Two of these side plates straddle a 10.6 mm stack of moving links and form one short link between two pins, 56 mm apart. The pins are 5.95 mm in diameter, fill the gap and have M4 threads in their ends; button head screws clamp the plates onto them at 1 N m. Midway, a cross post with 4.03 mm ends is pressed into both plates to keep them in line. Together the pair carries up to 210 N of push or pull. On the tighter side a fixed frame stands 7 mm from the stack, and the 2.2 mm screw heads must fit in there too. 144 a year.

Room is short on the frame's side, and half of 210 N is a small load, so 2 mm of 6061 is enough. With the screw heads it takes 4.2 of the 7 mm.

The weakest section is at the post: a 7.5 mm boss with a 4 mm hole leaves 7 mm² of metal, and 105 N gives 15 MPa. Buckling is no danger either: even without the post's help, a 5 × 2 mm strip 56 mm long holds about 700 N.

The plate is cut by laser. The post's hole is then reamed to 4.0 mm for the press fit, and the two end holes are drilled to 4.1 mm, close on the M4 screws because they set the 56 mm. The 12 mm eyes cover the screw heads fully, and a 5 mm bar joins them.

CAD program (build123d, mm):

```python
"""Top link cheek."""

from functools import cache
from build123d import *

BAR = 56  # between the two end holes
LEAD = 0.3  # lead-in chamfer
BUSH_OD = 8
BIG_OD = 10
LINK_W = 5
EYE = 12
CHEEK_T = 2
BLEND = 3  # radius where a bar meets an eye
POST_END = 4
POST_BOSS = 7.5


def corners(sketch):
    """The vertices at which an outline has a kink."""
    found = []
    for vertex in sketch.vertices():
        ways = [e.tangent_at(t) for e in sketch.edges() for t in (0, 1) if (e @ t - Vector(vertex)).length < 1e-5]
        if len(ways) == 2 and abs(ways[0].dot(ways[1])) < 0.999:
            found.append(vertex)
    return ShapeList(found)


def mouths(part, *diameters):
    """The rims of a part's holes of these diameters."""
    return part.edges().filter_by(GeomType.CIRCLE).filter_by(lambda e: e.is_closed and round(2 * e.radius, 3) in diameters)


SLEEVE_BORE = 4.1


@cache
def link_blank(length, boss=0, first_eye=EYE):
    with BuildSketch() as blank:
        with Locations((length / 2, 0)):
            Rectangle(length, LINK_W)
            if boss:
                Circle(boss / 2)
        Circle(first_eye / 2)
        with Locations((length, 0)):
            Circle(EYE / 2)
        fillet(corners(blank), BLEND)
    return blank.sketch


CHEEK_HOLES = [((0, 0), SLEEVE_BORE), ((BAR / 2, 0), POST_END), ((BAR, 0), SLEEVE_BORE)]
blank = link_blank(BAR, POST_BOSS)
thickness = CHEEK_T
holes = CHEEK_HOLES

with BuildPart() as link:
    extrude(blank, thickness / 2, both=True)
    for at, diameter in holes:
        with Locations(at):
            Hole(diameter / 2)
    if seats := mouths(link, BUSH_OD, BIG_OD):
        chamfer(seats, LEAD)

result = link.part
```
